Inside a strain wave reducer, the thin steel cup is screwed to the output spindle, and this part lies between the screw heads and the cup's bottom. The bottom has a Ø40 boss with a 20 mm bore and eight holes for M4 socket screws on a 30 mm circle. A friction shim with a coefficient of 0.4 lies between cup and spindle, and the joint has to carry 176 N m without slipping. The screw heads must not dent or warp the boss. There are 16.8 mm of free depth in front of the boss before the turning wave generator. Everything runs in grease. Two go into each robot, 400 a year.

To carry 176 N m at 15 mm radius and 0.4 friction, the screws must press with 176 / (0.015 × 0.4) = 29 kN, or 3.7 kN each. A bare M4 head bears on about 23 mm², which means 160 MPa in eight small spots. A flat ring spreads the same force over some 815 mm² of the boss, at 36 MPa on average.

The ring therefore takes the boss's full Ø40 and its eight holes, each 4.5 mm wide. It is 3 mm thick, and with the 4 mm heads it uses 7 of the 16.8 mm. The bore is 18 mm.

C45 stands the pressure under the heads. A flat shape with plain holes is laser-cut without tooling, then tumbled so that no burr lifts it off the boss, and blackened.

The model, in build123d:

```python
"""Clamp ring."""

from collections import namedtuple
from build123d import *

CLEAR = {2: 2.4, 2.5: 2.9, 3: 3.4, 4: 4.5, 5: 5.5, 6: 6.6, 8: 9, 10: 11}
Cup = namedtuple("Cup", "size od w pcd count screw length pd boss boss_t bore boss_pcd boss_count boss_screw hub_h hub shaft key clamp_t grams")
MAIN_CUP = Cup(25, 85, 10, 75, 12, 4, 37, 63.5, 40, 5, 20, 30, 8, 4, 5.2, 25, 14, 5, 3, (210, 84, 126))
cup = MAIN_CUP
cup = cup
bore = cup.bore - 2
thickness = cup.clamp_t

with BuildPart() as ring:
    with BuildSketch():
        Circle(cup.boss / 2)
        Circle(bore / 2, mode=Mode.SUBTRACT)
        with PolarLocations(cup.boss_pcd / 2, cup.boss_count):
            Circle(CLEAR[cup.boss_screw] / 2, mode=Mode.SUBTRACT)
    extrude(amount=thickness)

result = ring.part
```
